A gripper's air cylinder is closed at its upper end by this part. All depths count from the housing's mounting face, against which a robot plate lies.

- Housing: an 85 mm seat, 4.8 deep, then an 83.2 mm throat.
- A retaining ring holds the part down. Its underside is at depth 2.9 and its inside diameter is 79.6 mm; squeezed for fitting, it shrinks to 77 mm inside.
- Seal: O-ring 80 by 1.5 in the throat.
- The piston stops against this part at depth 9. A screw head on its axis, 17.8 mm across, stands 4.4 mm above the piston.
- A 3 mm air passage enters the throat at depth 9.9 and must feed the piston's whole crown.
- Pressure 7 bar, thrust 3.8 kN upwards.
- Nothing may touch the robot plate.
- 300 a year.

The part seals, stops the piston and hands 3.8 kN to the ring. It is a plain round piece under low stress, so I turn it from 6061-T6 bar and anodise it.

An 84.8 mm flange, 1.65 mm thick, lies between the seat and the ring with 0.25 mm of end play. The seal's groove is 80.9 mm at its root, with 2.8 mm of metal between it and the ring's shoulder. Shear there is 3,800 / (π × 80.9 × 2.8) = 5 MPa.

The upper boss is 76.5 mm across, so the squeezed ring passes over it, and it ends 0.3 mm below the mounting face. Underneath, a 34 mm boss meets the piston. The rim stays 0.4 mm higher, so air spreads over the crown outside the boss. In the 82 mm bore the boss covers (34 / 82)² = 17 per cent of the piston until the two part; the air on the rest, 0.7 × π / 4 × (82² - 34²) = 3,060 N at 7 bar, starts the piston down, and then the whole crown is fed. A pocket 20 mm wide and 5 mm deep clears the screw head by 0.6 mm.

CAD program (build123d, mm):

```python
"""Cap. z = 0 is the face that stops the piston, at depth 9; z points up, towards the mounting face."""

from build123d import *

EDGE = 0.3
LEAD_IN = 0.5
SEAT_D = 85
SEAT_DEPTH = 4.8
RING_DEPTH = 1.4
RING_T = 1.5
THROAT_D = 83.2
CAP_BOSS_D, CAP_SUNK = 76.5, 0.3
CAP_FLANGE_PLAY, CAP_PLAY, CAP_END_PLAY = 0.2, 0.15, 0.25  # anodising takes 0.05 of each; the air holds the flange against the ring
CAP_STOP_D, CAP_STOP_DEPTH, CAP_STOP_H, CAP_POCKET_D, CAP_POCKET_H = 34, 9, 0.4, 20, 5
CAP_GROOVE_D = 80.9
CAP_GROOVE_W = 2
CAP_LAND = 2.8
CAP_SEAT = CAP_STOP_DEPTH - SEAT_DEPTH + CAP_END_PLAY
CAP_SHOULDER = CAP_STOP_DEPTH - RING_DEPTH - RING_T
CAP_SEAL_Z = CAP_SHOULDER - CAP_LAND - CAP_GROOVE_W / 2


def section(*points):
    """A closed outline in the XZ plane."""
    with BuildSketch(Plane.XZ) as sketch:
        with BuildLine():
            Polyline(*points, close=True)
        make_face()
    return sketch.sketch


flange, r = (SEAT_D - CAP_FLANGE_PLAY) / 2, (THROAT_D - CAP_PLAY) / 2
boss, root, stop, pocket = CAP_BOSS_D / 2, CAP_GROOVE_D / 2, CAP_STOP_D / 2, CAP_POCKET_D / 2
top, low, high = CAP_STOP_DEPTH - CAP_SUNK, CAP_SEAL_Z - CAP_GROOVE_W / 2, CAP_SEAL_Z + CAP_GROOVE_W / 2
with BuildPart() as cap:
    revolve(section(
        (0, CAP_POCKET_H), (pocket, CAP_POCKET_H), (pocket, LEAD_IN), (pocket + LEAD_IN, 0), (stop, 0), (stop + CAP_STOP_H, CAP_STOP_H),
        (r - EDGE, CAP_STOP_H), (r, CAP_STOP_H + EDGE), (r, low), (root, low), (root, high), (r, high), (r, CAP_SEAT),
        (flange - EDGE / 2, CAP_SEAT), (flange, CAP_SEAT + EDGE / 2), (flange, CAP_SHOULDER),
        (boss, CAP_SHOULDER), (boss, top - EDGE), (boss - EDGE, top), (0, top)), Axis.Z)

result = cap.part
```
